At the elbow of a welding robot, the inner link ends in an upright drum. It carries the seat of the elbow's reducer and gives access to the screws under it. Datum: the drum's lower rim, z = 0, on the elbow axis.

- Link tube: 133 outside, centre line at z = 69, arriving from -x. Its end is cut to fit a 200 mm cylinder.
- Reducer seat: steel disc 187.65 across and 20 thick, top face at z = 152, permanently joined to the drum.
- Cover under the rim: four M4 screws on 190, at 45° to the link.
- A 3 mm switch lead comes from the tube into the drum, and the closed tube needs a vent.

The outer link puts 260 N m of tilt, 620 N of weight and up to 400 N m of torque through the drum. Hands and keys must get in from below. Make 200 a year.

The tube's end fixes the outside at 200 mm, and the disc's top face fixes the height at 152 mm. What remains is the wall.

Turning from S355 tube suits a part that is round but for a few holes, and the steel welds to link and disc. The main bore is 186 mm, a 7 mm wall. At the top it opens to 188 mm for 20 mm. That gives the disc 0.35 mm of play on its diameter and a narrow ledge to rest on while it is welded.

At the bottom, a rim of 180 mm bore and 20 mm height is 10 mm thick. The M4 threads on 190 mm lie in its middle, with 3 mm of steel on either side. The link tube's lower edge also meets the drum here, 2.5 mm above the rim.

One 20 mm hole at z = 69, on the tube's centre line, is both vent and way for the lead. The underside stays fully open inside the rim for tools.

The model, in OpenSCAD:

```openscad
// Lower drum. z = 0 is its lower rim, which the bottom cover lies against.

$fn = 96;

LINK_1_Z = 704;
LEAD = 0.5;  // lead-in chamfer
PITCH = 0.7;  // M4
TAP_DRILL = 3.3;
DRUM_D = 200;
DRUM_Z = 633;
LOWER_DRUM_TOP = 787;
DRUM_BORE = 186;
RIM_BORE = 180;
RIM_H = 20;
SEAT_BORE = 188;
SEAT_T = 20;
SEAT_LEAD = (SEAT_BORE - DRUM_BORE) / 5;  // the seat's ledge is too narrow for a full lead
BOTTOM_COVER_T = 2;
BOTTOM_SCREWS_D = 190;
BOTTOM_SCREWS = [45, 135, 225, 315];

height = LOWER_DRUM_TOP - DRUM_Z - BOTTOM_COVER_T;
eps = 0.01;

module drilled(d, depth) {
    translate([0, 0, -eps])
        cylinder(d = d, h = depth + eps);
}

// A blind thread, drilled three pitches deeper.
module tapped(size, depth) {
    drilled(size, depth);
    drilled(TAP_DRILL, depth + 3 * PITCH);
}

// Half the section of the drum; outer corners are chamfered.
module half_section() {
    c = LEAD / sqrt(2);
    s = SEAT_LEAD / sqrt(2);
    r = DRUM_D / 2;
    rim = RIM_BORE / 2;
    bore = DRUM_BORE / 2;
    seat = SEAT_BORE / 2;
    ledge = height - SEAT_T;
    polygon([
        [r - LEAD, 0], [r, LEAD],
        [r, height - LEAD], [r - LEAD, height],
        [seat + LEAD, height], [seat, height - LEAD],
        [seat, ledge],
        [bore + SEAT_LEAD, ledge], [bore, ledge - SEAT_LEAD],
        [bore, RIM_H],
        [rim + LEAD, RIM_H], [rim, RIM_H - LEAD],
        [rim, LEAD], [rim + LEAD, 0]
    ]);
}

difference() {
    rotate_extrude($fn = 360)
        half_section();

    // vent, and way for the switch's lead
    translate([0, 0, LINK_1_Z - DRUM_Z - BOTTOM_COVER_T])
        rotate([0, -90, 0])
            drilled(20, DRUM_D);

    for (angle = BOTTOM_SCREWS)
        rotate([0, 0, angle])
            translate([BOTTOM_SCREWS_D / 2, 0, 0])
                tapped(4, 10);
}
```
